- Rolls a drone by swinging ±20° at the starboard wing's trailing edge.
- Datum: the hinge axis; spanwise positions from the aircraft's centre plane.
- The hinge ribs' facing sides are at 960 and 1,289 mm. A fixed 3 mm carbon rod spans them on the axis.
- Wing at the hinge: 21.7 mm thick inboard, 14 outboard. Its trailing edge lies 73 mm behind the axis inboard, 42 outboard, and is 2.4 mm thick.
- A fixed wall stands 13 mm ahead of the axis. The wing's skins run on past it and end 6 mm ahead of the axis; inboard, their inner edges there are 9.9 mm below the axis and 11.1 above. The front corners of their opening, at the ribs, are rounded to 3.5 mm.
- A 2 mm horn plate at 990 mm enters from below, with a tongue 4 to 16 mm behind the axis. The pushrod acts 17 mm from the axis, with 62 N at stall.
- Air moment: up to 0.17 N m.
- From −10 to 40 °C; 100 needed yearly.

A long, light surface with a hinge bore and a horn seat suits sintered PA12: the hollow and the bores come out in one piece.

It runs from 962 to 1,287 mm. The 2 mm gap at each end exceeds the roughly 1 mm that 325 mm of nylon grows over 30 °C.

The nose is round about the hinge, 10.9 mm in radius inboard and 7.0 outboard. It therefore keeps its distance from the fixed wall throughout the swing, about 2 mm at the closest. The lower skin's edge is nearer: √(6² + 9.9²) − 10.9 = 0.7 mm inboard, of which play in the hinge bore can take 0.15. In the opening's rounded corner that edge comes further aft: 0.5 mm is left at the aileron's inboard end. If the aileron slides 1 mm inboard on its rod, the edge there is 5 mm ahead of the axis and √(5² + 9.8²) − 10.9 = 0.1 mm is left, less than the play, so the nose can rub. The nose must get a 2 mm chamfer at both ends, which is not drawn yet; it keeps 0.5 mm, before play, even with an end against its rib. Flat faces run back to a trailing edge 2 mm thick.

Walls are 1 mm behind the hinge. The nylon turns on the rod in 3.3 mm bores: 45 mm long inboard, next to the horn, and 12 mm outboard. Between them the bore opens to 7 mm, so the rod touches only at the ends.

An 8 mm solid block at 990 mm surrounds the 2.3 mm horn slot and spreads the pushrod's 62 N.

CAD program (CadQuery, mm):

```python
"""Starboard aileron, drawn as the port one and mirrored.

x runs to port from the aircraft's centre plane, so this part lies at negative x; y runs aft from the inboard wing's leading edge, z up from its chord line. The hinge axis is at y 182, z 2.6.
"""

import math
import cadquery as cq

PLAY = 0.3  # of a bonded seat in a laser-cut or sintered piece
KINK_X = 700
TIP_X = 1380
PLAN = ((KINK_X, 0, 280), (TIP_X, 25, 190))
THICKNESS, CAMBER, SKIN = 0.136, 0.015, 1.0
AILERON = (962, 1287)
AILERON_HINGE = (182, 2.6)
AILERON_HORN_X = 990
TAIL_WALL = 1.0
HINGE_D = 3
HINGE_BORE = 3.3
LINK_LENGTH = 52
HORN_T = 2
SERVO = (-7, 23, -5, 5, -35, -3)  # the case about its output


def rod(d, x0, x1):
    """A cylinder along the hinge axis from x0 to x1."""
    return cq.Workplane("YZ", origin=(x0, *AILERON_HINGE)).circle(d / 2).extrude(x1 - x0)


def foil_point(chord, thickness, camber, edge, s, face):
    """The point at the fraction s of the chord on the upper (1) or lower (-1) face of a NACA four-digit section with a blunt edge."""
    half = 5 * thickness * (0.2969 * math.sqrt(s) - 0.126 * s - 0.3516 * s**2 + 0.2843 * s**3 - 0.1036 * s**4)
    return cq.Vector(0, s * chord, chord * 4 * camber * s * (1 - s) + face * (chord * half + edge * s))


def between(a, b, at):
    """The row between the rows a and b whose first size is at."""
    return [u + (v - u) * (at - a[0]) / (b[0] - a[0]) for u, v in zip(a, b)]


def wing_plan(x):
    return between(*PLAN, max(x, KINK_X))[1:]


def wing_face(x, y, face):
    """The height of the wing's upper or lower face."""
    lead, chord = wing_plan(x)
    return foil_point(chord, THICKNESS, CAMBER, SKIN + 0.2, (y - lead) / chord, face).z


def surface_section(x, hinge, middle, r, tail, edge):
    """A control surface's section: a round nose of radius r about the hinge, and flat faces to the trailing edge."""
    return (
        cq.Workplane("YZ", origin=(x, 0, 0))
        .moveTo(hinge, middle + r)
        .threePointArc((hinge - r, middle), (hinge, middle - r))
        .lineTo(tail, -edge)
        .lineTo(tail, edge)
        .close()
        .val()
    )


def surface_room(x, hinge, middle, r, tail, edge):
    """The hollow of a control surface, from behind its hinge bore to where its walls meet."""
    def inside(y, face):
        return (y, between((hinge, middle + face * r), (tail, face * edge), y)[1] - face * TAIL_WALL)

    front, back = hinge + HINGE_D, between((r, hinge), (edge, tail), TAIL_WALL + 0.6)[1]
    return (
        cq.Workplane("YZ", origin=(x, 0, 0))
        .polyline([inside(front, 1), inside(front, -1), inside(back, -1), inside(back, 1)])
        .close()
        .val()
    )


AILERON_RISE = AILERON_HINGE[1] - wing_face(AILERON_HORN_X, AILERON_HINGE[0] - LINK_LENGTH, -1) - SERVO[3] - 2
AILERON_HORN = cq.Plane(
    origin=(AILERON_HORN_X, *AILERON_HINGE),
    xDir=(0, math.sqrt(LINK_LENGTH**2 - AILERON_RISE**2), AILERON_RISE),
    normal=(-1, 0, 0),
)


def horn_slot(plane):
    return (
        cq.Workplane(plane)
        .moveTo(4 - PLAY / 2, -1.5)
        .box(12 + PLAY, 15.5, HORN_T + PLAY, centered=(False, False, True))
    )


def horn_block(plane):
    return cq.Workplane(plane).box(19, 24, 8, centered=(False, True, True))


def aileron_row(x):
    hinge = AILERON_HINGE[0]
    return (x, *AILERON_HINGE, (wing_face(x, hinge, 1) - wing_face(x, hinge, -1)) / 2, sum(wing_plan(x)), SKIN)


def make_aileron():
    body = cq.Solid.makeLoft([surface_section(*aileron_row(x)) for x in AILERON], True)
    room = cq.Solid.makeLoft([surface_room(*aileron_row(x)) for x in (AILERON[0] - 1, AILERON[1] + 1)], True)
    return (
        cq.Workplane(obj=body)
        .cut(cq.Workplane(obj=room).cut(horn_block(AILERON_HORN)))
        .cut(rod(HINGE_BORE, AILERON[0] - 1, AILERON[1] + 1))
        .cut(rod(HINGE_D + 4, AILERON[0] + 45, AILERON[1] - 12))
        .cut(horn_slot(AILERON_HORN))
    )


result = make_aileron().mirror("YZ")
```
